- A small connector for toy building blocks: it joins a block with a round hole to one with a cross hole, and neither may turn on it.
- Datum: the plane where the two blocks meet.
- Round side: the block's face lies 0.1 mm from the datum. Its hole is 4.9 mm, through 7.8 mm, with counterbores of 6.2 x 0.8 mm at both ends. The pin must snap in, and not stand out at the far face.
- Cross side: sockets from 4.67 to 4.73 mm across, with arms of 1.80 to 1.86 mm, that spring a little. At most 7.9 mm deep.
- Push and pull by a child's hand, about 30 N, many times over.
- Worst load: 0.38 N m of bending at the datum, when a finger presses on a box that two of these pins hold up. The bending plane is known at assembly.
- 80,000 a year.

Springing many times in a tight hole calls for acetal, moulded lying down with one core slide for the bore.

The round end has a 4.85 mm shank, bored 3 mm and slit 1.3 mm wide over 6.4 mm. Its two halves carry lips that measure 5.5 mm; each gives 0.3 mm in the hole and opens again in the far counterbore. Four friction ribs, 4.92 to 5.0 mm across, stop it turning. A collar 5.9 mm across and 0.8 mm thick sits in the near counterbore. A flat 0.5 mm deep on the collar keeps the gate's mark clear of it.

The other end is a cross axle 4.75 mm across with 1.88 mm arms, 7.9 mm long with a lead-in.

The slit end is stiffest in the plane of its slit, so that plane is turned to the load. If one of the two pins takes the whole load, its axle then sees 380 N mm / 7.1 mm³ = 53.5 MPa, and its slit end up to 380 N mm / 6.1 mm³ = 62 MPa. The axle's root sees most: the bore runs down to the datum and leaves only the outer parts of the arms joined there, which gives 380 N mm / 5.8 mm³ = 65.5 MPa. If the two pins share the load evenly, each sees half of that. With acetal yielding at about 65 MPa, one pin alone has no margin, and this needs a test. A bore that ends 1 mm above the datum would bring the root back to 53.5 MPa.

The part in CadQuery (millimetres):

```python
"""Axle pin. The blocks meet at z = 0; the round end points up, the cross axle down.

Only the upper half of the collar's height COLLAR_H is made.
"""

import math
import cadquery as cq

PITCH = 8
BEAM_T = 7.8
SEAT_H = 0.8
HOLE_LEAD = (0.02, 0.2)
AXLE_D, AXLE_ARM, AXLE_LEAD = 4.75, 1.88, 0.4  # 0.08 tight in a beam's cross hole, which is slit and springs
SNUG_D = 4.85
PIN_BORE = 3.0
RIB_W, RIB_LAND, RIB_ROOT_D, RIB_TIP_D = 0.5, 2.2, 4.92, 5.0  # a fixing pin measures so much over its friction ribs: most where it springs most
COLLAR_D, COLLAR_H = 5.9, 1.6
GATE_SINK = 0.5  # a flat on the collar keeps the gate's vestige off the counterbores
LIP_D, LIP_LEAD, LIP_LAND, LIP_IN, LIP_OUT = 5.5, 0.43, 0.05, 39, 45  # each half gives 0.3; a pin goes in and comes out with about 30 N
SLIT_W, SLIT_L = 1.3, 6.4
END_GAP = (PITCH - BEAM_T) / 2
DRAFT = 0.6
SLOPE = math.tan(math.radians(DRAFT))
FIT = 0.1


def pin_bore(tip, beyond=0):
    """The core of one end of a pin, from the collar along z."""
    return cq.Workplane(obj=cq.Solid.makeCone(PIN_BORE / 2 - tip * SLOPE, PIN_BORE / 2 + beyond * SLOPE, tip + beyond))


def pin_lip(d, tip):
    """The shank's own circle between a ramp and a lead-in: set off toward one half, it is no wider than the shank once that half has given way."""
    peak, sunk = tip - LIP_LEAD, (LIP_D - d) / 2 + FIT
    low = peak - LIP_LAND - sunk / math.tan(math.radians(LIP_OUT))
    return (
        cq.Workplane("XZ")
        .polyline([
            (0, low),
            (d / 2 - sunk, low),
            (d / 2, peak - LIP_LAND),
            (d / 2, peak),
            (d / 2 - LIP_LEAD * math.tan(math.radians(LIP_IN)), tip),
            (0, tip),
        ])
        .close()
        .revolve(360, (0, 0, 0), (0, 1, 0))
    )


def pin_ribs(tip):
    """Four narrow friction ribs between the slits and the lips."""
    root = COLLAR_H / 2
    rows = [
        (RIB_ROOT_D, root),
        (RIB_ROOT_D, root + RIB_LAND),
        (RIB_TIP_D, tip - SEAT_H - HOLE_LEAD[1] - END_GAP),
        (SNUG_D - FIT, tip - LIP_LEAD - LIP_LAND - FIT),
    ]
    section = (
        cq.Workplane("XY")
        .box(PITCH, RIB_W, tip, centered=(True, True, False))
        .union(cq.Workplane("XY").box(RIB_W, PITCH, tip, centered=(True, True, False)))
        .rotate((0, 0, 0), (0, 0, 1), 45)
    )
    return (
        cq.Workplane("XZ")
        .polyline([(0, root), *((d / 2, z) for d, z in rows), (0, rows[-1][1])])
        .close()
        .revolve(360, (0, 0, 0), (0, 1, 0))
        .intersect(section)
    )


def pin_end(d, tip):
    """One end of a snap pin, from the middle of its collar along z, with a lip on each half; the slits run through along y. A fixing pin has four friction ribs."""
    lip, shift = pin_lip(d, tip), (LIP_D - d) / 2
    slit = cq.Workplane("XZ", origin=(0, 0, tip)).slot2D(2 * SLIT_L, SLIT_W, 90).extrude(LIP_D, both=True)
    return (
        cq.Workplane("XZ")
        .polyline([
            (0, 0),
            (COLLAR_D / 2, 0),
            (COLLAR_D / 2, COLLAR_H / 2),
            (d / 2, COLLAR_H / 2),
            (d / 2, tip - LIP_LEAD / 2),
            (d / 2 - LIP_LEAD / 2, tip),
            (0, tip),
        ])
        .close()
        .revolve(360, (0, 0, 0), (0, 1, 0))
        .cut(cq.Workplane("XY", origin=(COLLAR_D / 2, 0, 0)).box(2 * GATE_SINK, COLLAR_D, COLLAR_H))
        .union(pin_ribs(tip))
        .union(lip.translate((-shift, 0, 0)))
        .union(lip.translate((shift, 0, 0)))
        .cut(pin_bore(tip, 1))
        .cut(slit)
    )


def axle_end(length):
    """A cross axle from z = 0 up, with a lead-in at its tip."""
    corners = (
        cq.Workplane("XY")
        .rarray(AXLE_ARM + AXLE_D, AXLE_ARM + AXLE_D, 2, 2)
        .rect(AXLE_D, AXLE_D)
        .extrude(length)
    )
    return (
        cq.Workplane("XZ")
        .polyline([
            (0, 0),
            (AXLE_D / 2, 0),
            (AXLE_D / 2, length - AXLE_LEAD),
            (AXLE_D / 2 - AXLE_LEAD, length),
            (0, length),
        ])
        .close()
        .revolve(360, (0, 0, 0), (0, 1, 0))
        .cut(corners)
    )


tip = PITCH - END_GAP

result = pin_end(SNUG_D, tip).union(axle_end(tip).rotate((0, 0, 0), (1, 0, 0), 180))
```
